The single key of a waterproof pocket tester must pass a thumb's push through the housing wall and let no water in at one metre depth. Taking the crown of the cover film's seat as zero, the wall is 2.1 mm thick with an 8.2 mm hole, a round recess 12.2 mm across surrounds the hole with its floor 1.01 mm down, the seat curves across at 109.8 mm radius, a 0.25 mm film with a 10.3 mm hole lies on it, and a 7.8 mm plunger, which tapers over its last 0.6 mm to a 3.5 mm face, waits with that face 0.25 mm down. A press moves 0.45 mm, or up to 0.5 mm more with tolerances, and works a 2.5 N switch; the thumb should feel less than 5 N in all. Yearly need: 30,000.

Nothing should slide in the seal, so the key is one piece of rubber that flexes. I use chloroprene of 50 Shore A, compression moulded, which stands splashing and daylight.

The pillow is 10 mm across at its base, 0.15 mm clear of the film all round, and rises 0.35 mm above the film so that a thumb finds it. Its web is 0.85 mm thick and rests on the plunger. I estimate 1.3 N/mm, so the longest press takes 2.5 + 0.95 × 1.3 = 3.7 N; this needs testing.

The flange is 12 mm across and 0.85 mm thick. It gives a 1.9 mm wide ring for adhesive round the hole and leaves 1.1 mm of wall beneath. Its top lies 0.16 mm below the crown. That is how far the curved seat falls at 6 mm from the middle, so the flange never lifts the film.

CAD program (CadQuery, mm):

```python
"""Key diaphragm. A pillow on a sealing flange. Heights count from the crown of the cover film's seat."""

import cadquery as cq

CROWN_R = 110
KEY_D = 10
FILM = 0.254  # stock gauge, 10 mil
KEY_RISE = 0.35
KEY_HOLE, KEY_WEB, KEY_FLANGE_D, KEY_FLANGE_T = 8.2, 0.85, 12, 0.85
KEY_TOP = FILM + KEY_RISE
KEY_SEAT = -KEY_FLANGE_T - KEY_FLANGE_D**2 / (8 * CROWN_R)


def turned(*profile):
    """A solid of revolution through points (r, z)."""
    return cq.Workplane("XZ").polyline(profile).close().revolve(360, (0, 0, 0), (0, 1, 0))


hole, rim, flange, lap = KEY_HOLE / 2, KEY_D / 2, KEY_FLANGE_D / 2, KEY_SEAT + KEY_FLANGE_T

result = turned((0, KEY_TOP - KEY_WEB), (hole - KEY_RISE, KEY_TOP - KEY_WEB), (hole, KEY_SEAT),
                (flange, KEY_SEAT), (flange, lap), (rim, lap), (rim - KEY_RISE, KEY_TOP), (0, KEY_TOP))
```
